- Turns a small pick and place arm with its drive shaft, and stops it at one end of a 90° swing.
- Datum: shaft axis with the arm hanging; x toward the back, y up.
- Shaft: 20 mm, with a 6 mm wide key at +x that stands 2.5 mm out.
- On one side a clamp turns with it, with M5 threads at x 18, y ±7.5. On the other is a fixed cover, which must not be touched. Between clamp and cover are 13 mm.
- Arm: a bar with its back face in the plane x = 0 and its top end at y −35.5. It has M4 threads at y −48.5 and −60.5, and 4 mm pins at y −40 and −69, all 6 mm from the clamp's face.
- Stop: a fixed urethane pad 9 mm across, centred 23 mm behind the axis and 7.5 mm from the clamp's face. It is met 1.5° past the 90°. Seen from the hanging arm, it then meets a face at x 33, centred on y 23.9. Its fixed holder fills x 17 to 53 at y −56 to −44, and x 41 to 53 from there up to y −24.
- Peak torque 34 N m.
- A fixed plate stands at x 53; 100 a year.

The stop decides the strength: 34 N m at 23 mm makes 1,480 N. I put stop face, shaft bore and arm seat in one flat piece, so this force goes straight to the key and the clamp without passing through the arm's joint. It is milled from 12 mm thick 6061, broached for the key and anodised.

The body is a 70 mm disc. A square dog grows out of it to x 33, y 28, so all but 0.4 mm of the 9 mm pad lands on its face. The dog's corner turns on a 43 mm radius and clears the stop's holder, which is 47 mm from the axis at its nearest, and the plate at 53 mm.

Below, a lug 12 mm thick reaches to y −73. Its front face lies in the plane of the axis and takes the arm, with two counterbored M4 holes and two pin holes near the ends, far enough apart to keep the arm straight.

The disc is cut flat at y −32.5 on the arm's side, which leaves 3 mm above the arm's end. Two counterbored M5 holes join the clamp.

The part in build123d (millimetres):

```python
"""Hub. A ring on the drive shaft, with a lug for the arm and a dog for the 90 degree stop. z = 0 is the side toward the fixed cover."""

from build123d import *

CLEARANCE = {3: 3.4, 4: 4.5, 5: 5.5, 6: 6.6, 8: 9}
COUNTERBORE = {3: 6, 4: 8, 5: 9.5, 6: 11, 8: 14}
SUNK = 0.5  # a cap head lies this far under the face
REAMED = 0.02  # a dowel's hole is this much under size where the pin is pressed in, and over where it slips
KEYWAY_W = 6.05
KEYWAY_R = 12.8
SHAFT_D = 20
HUB_D = 70
HUB_T = 12
HUB_FLAT = 32.5
LUG_W, LUG_L, ARM_SCREWS, ARM_DOWELS, HUB_SCREWS = 12, 73, [-48.5, -60.5], [-40, -69], [(18, -7.5), (18, 7.5)]
DOG_X = 33
DOG_Y = 28
HIGH = (Align.CENTER, Align.CENTER, Align.MAX)
FACING = {"+X": (0, 90, 0), "-X": (0, -90, 0), "+Y": (-90, 0, 0), "-Y": (90, 0, 0), "+Z": (0, 0, 0), "-Z": (180, 0, 0)}


def spots(side, level, points):
    """Places on the face that looks toward side, z outward. Each point gives the two other coordinates, in order."""
    k = "XYZ".index(side[1])
    return [Location((*p[:k], level, *p[k:]), FACING[side]) for p in points]


def on(side, level, points):
    return Locations(*spots(side, level, points))


def block(x, y, z, mode=Mode.ADD):
    """A box between two values on each axis; a single value is a width about 0."""
    spans = [v if isinstance(v, tuple) else (-v / 2, v / 2) for v in (x, y, z)]
    with Locations(tuple((a + b) / 2 for a, b in spans)):
        Box(*(abs(b - a) for a, b in spans), mode=mode)


def bore(d, depth, lead_in=0):
    Cylinder(d / 2, depth, align=HIGH, mode=Mode.SUBTRACT)
    if lead_in:
        Cone(d / 2, d / 2 + lead_in, lead_in, align=HIGH, mode=Mode.SUBTRACT)


def counterbored(d, through, depth=None):
    bore(CLEARANCE[d], through)
    bore(COUNTERBORE[d], depth or d + SUNK)


def nearest(shapes, *points):
    return [shapes.sort_by_distance(p)[0] for p in points]


with BuildPart() as hub:
    with BuildSketch() as outline:
        Circle(HUB_D / 2)
        with Locations((0, -HUB_FLAT)):
            Rectangle(HUB_D, HUB_D, align=(Align.MAX, Align.MAX), mode=Mode.SUBTRACT)
        Rectangle(LUG_W, LUG_L, align=(Align.MIN, Align.MAX))
        Rectangle(DOG_X, DOG_Y, align=(Align.MIN, Align.MIN))
        fillet(nearest(outline.vertices(), (0, -HUB_FLAT)), 2)
        fillet(nearest(outline.vertices(), (LUG_W, -HUB_FLAT), (DOG_X, 12), (21, DOG_Y)), 3.5)
    extrude(amount=HUB_T)
    with on("-Z", 0, [(0, 0)]):
        bore(SHAFT_D, HUB_T, 0.3)
    block((0, KEYWAY_R), KEYWAY_W, (0, HUB_T), Mode.SUBTRACT)
    with on("-Z", 0, HUB_SCREWS):
        counterbored(5, HUB_T)
    with on("+X", LUG_W, [(y, HUB_T / 2) for y in ARM_SCREWS]):
        counterbored(4, LUG_W)
    with on("+X", LUG_W, [(y, HUB_T / 2) for y in ARM_DOWELS]):
        bore(4 + REAMED, LUG_W)

result = hub.part
```
